Needed: protection for the solder tails of a 24-way connector on a battery sensing circuit, against damp and against strain from the harness. The tails carry up to about 51 V between them.

Datum: the middle of the circuit's end edge, on the face that carries the connector; x runs back along the circuit.

- The connector's rear face is at x = 15 mm, 32 mm wide and 8 mm high.
- 24 tails at 1 mm pitch, 0.5 mm wide and 0.3 mm thick, run from x = 15 to 18 mm, centred on y = 0.
- Rivet heads 10 mm across sit at (10, 21.5) and (17, -21.5) mm and must seat flat.
- The circuit can be turned face up for this step.
- 100,000 a year.

Tails only 0.5 mm apart are hard to cover with any separate cap, so I dispense epoxy straight over them. It seals the gaps, insulates, and ties the tails to the connector's back and the circuit in one go. A non-sag grade keeps its outline without a dam.

The bead runs from the connector's rear face at x = 15 mm to 21 mm, 3 mm past the tips of the tails. It is 30 mm wide, which covers the outermost tails by 3.25 mm on each side and stays 1.5 mm clear of the nearer rivet head. At 1.5 mm deep it leaves 1.2 mm of epoxy over the tails. The free corners are rounded to 1 mm, as a dispensing needle leaves them anyway.

CAD program (FreeCAD, mm):

```python
"""Glue bead. Epoxy along the back of the connector and over its solder tails."""

import FreeCAD as App
import Part
from FreeCAD import Vector

HEADER_BACK = 15
WAYS, WAY_PITCH, LEAD_L, LEAD_W, LEAD_T = 24, 2, 3, 0.5, 0.3
BEAD_L, BEAD_W, BEAD_H, BEAD_R = 12, 30, 1.5, 1  # clear of rivet heads 10 across

# the bead is centred on the back of the header, so only its rear half is glue
bead = Part.makeBox(BEAD_L / 2, BEAD_W, BEAD_H, Vector(HEADER_BACK, -BEAD_W / 2, -BEAD_H))
corners = [
    e for e in bead.Edges
    if e.BoundBox.ZLength > BEAD_H / 2 and e.CenterOfMass.x > HEADER_BACK + BEAD_L / 4
]
bead = bead.makeFillet(BEAD_R, corners)

# solder tails
tails = []
for i in range(WAYS):
    y = (i - (WAYS - 1) / 2) * WAY_PITCH / 2
    tails.append(Part.makeBox(LEAD_L, LEAD_W, LEAD_T, Vector(HEADER_BACK, y - LEAD_W / 2, -LEAD_T)))

result = bead.cut(tails)
Part.show(result)
```
